A flat cable loop, 22 x 4 mm, follows a robot's carriage; this piece carries its moving end, backs the leg that rises from it and lets the mast's lines plug in below. From the mast's axis (x right, y rear) and the carriage deck's underside, M4 threads lie in the deck's front at y = -60, x = 20 and 33, 9 mm up; the loop's back lies at x = 8 round y = -84, under a clamp 62 mm up with M3 threads 28 mm apart; two connectors, 7 x 7 and 7 x 13 mm, and an M5 hose union face down, and an 8 mm bundle passes behind the loop. A buffer 47 mm up swells past the deck's front, the panel's parts reach back to y = -106.5, loads are the lines' weight and plugging by hand, and 300 are needed a year for ISO Class 3 air.

Three faces are needed: one for the loop, one on the deck and one for the plugs. I cut them as one blank of 2 mm 5052 aluminium by laser, with all openings, and make three bends. The loads are small and nothing needs a thread.

The web stands at x = 8 and backs the loop to 140 mm up, 78 mm above its clamp. There it leans away by 30 degrees, so the cable runs off over a bend and not over a cut edge. Its front edge at y = -103 passes the panel's parts with 3.5 mm free.

At the foot, a shelf folds 17 mm toward the loop's side. Its openings are 0.2 mm larger than the connector housings, which snap in and face down. An upright slot in the web, 14 x 32 mm, lets the 8 mm bundle through to the back, where two small slots take a cable tie.

The flange bolts to the deck with two screws. Above the deck it is cut back to 12 mm, to leave the swelling buffer room.

The model, in build123d:

```python
"""Loop carrier. Takes the loop's moving end along with the carriage and backs its leg; the mast's lines plug into its shelf from below.
x and y count from the mast's axis; z = 0 lies 88 mm below the deck's underside."""

import math
from build123d import *

STAY_X = -85
STAY_T = 10
LOOP_Y = -84
LOOP_T = 4
LOOP_R = 42
LOOP_END_Z = 150
CLAMP_SCREW_Y = 14
CARRIER_T = 2
CARRIER_FRONT = -103
CARRIER_TOP = 222  # of its flange
LIP_Z = 228  # the loop runs off over this bend
LIP_L = 14
LIP_ANGLE = 30
CARRIER_FLANGE = 32  # on the deck
CARRIER_RIB = 12  # above the deck, where the rotation buffer swells
CARRIER_SCREW_X = (12, 25)
CARRIER_X = STAY_X + STAY_T / 2 + 2 * LOOP_R + LOOP_T
BYPASS_Y = -81
BYPASS_Z = 121
BYPASS_W = 14
BYPASS_L = 32
BYPASS_TIE_Z = 94
SHELF_Z = 84
SHELF_L = 17
SHELF_W = 38
INLINE_X = -2
UNION_Y = -98
INLINE_POWER_Y = -71.5
INLINE_POWER_W = 7  # Micro-Fit 3.0 panel housing, 4 ways
INLINE_ENCODER_Y = -85
INLINE_ENCODER_W = 13  # Micro-Fit 3.0 panel housing, 8 ways
INLINE_T = 7
INLINE_PLAY = 0.2
TIE_HOLE_W = 3
TIE_HOLE_L = 4.5
TIE_BRIDGE = 3
DECK_Z = 88
DECK_T = 18
DECK_FRONT = -60
CLEARANCE = {2: 2.4, 2.5: 2.9, 3: 3.4, 4: 4.5, 5: 5.5, 6: 6.6}
UP = (0, 0, 1)
FRONT = (0, -1, 0)
BACK = (0, 1, 0)
HANGING = (Align.CENTER, Align.CENTER, Align.MAX)
CUT, BOTH = Mode.SUBTRACT, (-1, 1)


def polar(r, angle):
    return r * math.cos(math.radians(angle)), r * math.sin(math.radians(angle))


def facing(way, *points):
    """Places on a face that looks along way."""
    return [Location(Plane(point, z_dir=way)) for point in points]


def sunk(places, depth):
    return [place * Pos(0, 0, -depth) for place in places]


def block(x, y, z, mode=Mode.ADD):
    with Locations((min(x), min(y), min(z))):
        Box(abs(x[1] - x[0]), abs(y[1] - y[0]), abs(z[1] - z[0]), align=Align.MIN, mode=mode)


def prism(sketch, z0, z1, mode=Mode.ADD):
    extrude(Pos(0, 0, z0) * sketch, amount=z1 - z0, dir=UP, mode=mode)


def drill(places, d, depth):
    with Locations(*places):
        Cylinder(d / 2, depth, align=HANGING, mode=CUT)


def folded(t, *points):
    """Section of a sheet along its middle line; the bends' inside radius is one thickness."""
    with BuildSketch() as section:
        with BuildLine():
            FilletPolyline(*points, radius=1.5 * t)
        trace(line_width=t)
    return section.sketch


def tie_bridge(x, y):
    """Two slots for a cable tie round a line that runs along y."""
    with BuildSketch() as slots:
        with Locations((x, y)), GridLocations(TIE_BRIDGE + TIE_HOLE_W, 0, 2, 1):
            SlotOverall(TIE_HOLE_L, TIE_HOLE_W, rotation=90)
    return slots.sketch


CLAMP_HOLES = [(0, side * CLAMP_SCREW_Y) for side in BOTH]
CARRIER_HOLES = facing(FRONT, *[(CARRIER_X + x, DECK_FRONT, DECK_Z + DECK_T / 2) for x in CARRIER_SCREW_X])


def carrier_web_openings():
    """In y and z: for the clamp's screws, and for the rotation motor's lines, which go down behind the web."""
    with BuildSketch() as openings:
        with Locations(*[(LOOP_Y + y, LOOP_END_Z) for _, y in CLAMP_HOLES]):
            Circle(CLEARANCE[3] / 2)
        with Locations((BYPASS_Y, BYPASS_Z)):
            SlotOverall(BYPASS_L, BYPASS_W, rotation=90)
        add(tie_bridge(BYPASS_Y, BYPASS_TIE_Z))
    return openings.sketch


def carrier_shelf_openings():
    with BuildSketch() as openings:
        for y, width in ((INLINE_POWER_Y, INLINE_POWER_W), (INLINE_ENCODER_Y, INLINE_ENCODER_W)):
            with Locations((INLINE_X, y)):
                Rectangle(INLINE_T + INLINE_PLAY, width + INLINE_PLAY)
        with Locations((INLINE_X, UNION_Y)):
            Circle(CLEARANCE[5] / 2)
    return openings.sketch


t = CARRIER_T
web, flange, shelf = CARRIER_X + t / 2, DECK_FRONT - t / 2, SHELF_Z - t / 2
rise, flare = polar(LIP_L, LIP_ANGLE)
with BuildPart() as carrier:
    prism(folded(t, (web, CARRIER_FRONT), (web, flange), (CARRIER_X + CARRIER_FLANGE, flange)), DECK_Z, CARRIER_TOP)
    block((CARRIER_X + CARRIER_RIB, CARRIER_X + CARRIER_FLANGE), (DECK_FRONT - t, DECK_FRONT), (DECK_Z + DECK_T, CARRIER_TOP), CUT)
    extrude(Plane.XZ.offset(-CARRIER_FRONT) * folded(t, (web + flare, LIP_Z + rise), (web, LIP_Z), (web, shelf), (CARRIER_X - SHELF_L, shelf)), amount=SHELF_W, dir=BACK)
    extrude(Plane.YZ.offset(CARRIER_X) * carrier_web_openings(), amount=t, mode=CUT)
    prism(carrier_shelf_openings(), SHELF_Z - t, SHELF_Z, CUT)
    drill(sunk(CARRIER_HOLES, -t), CLEARANCE[4], t)

result = carrier.part
```
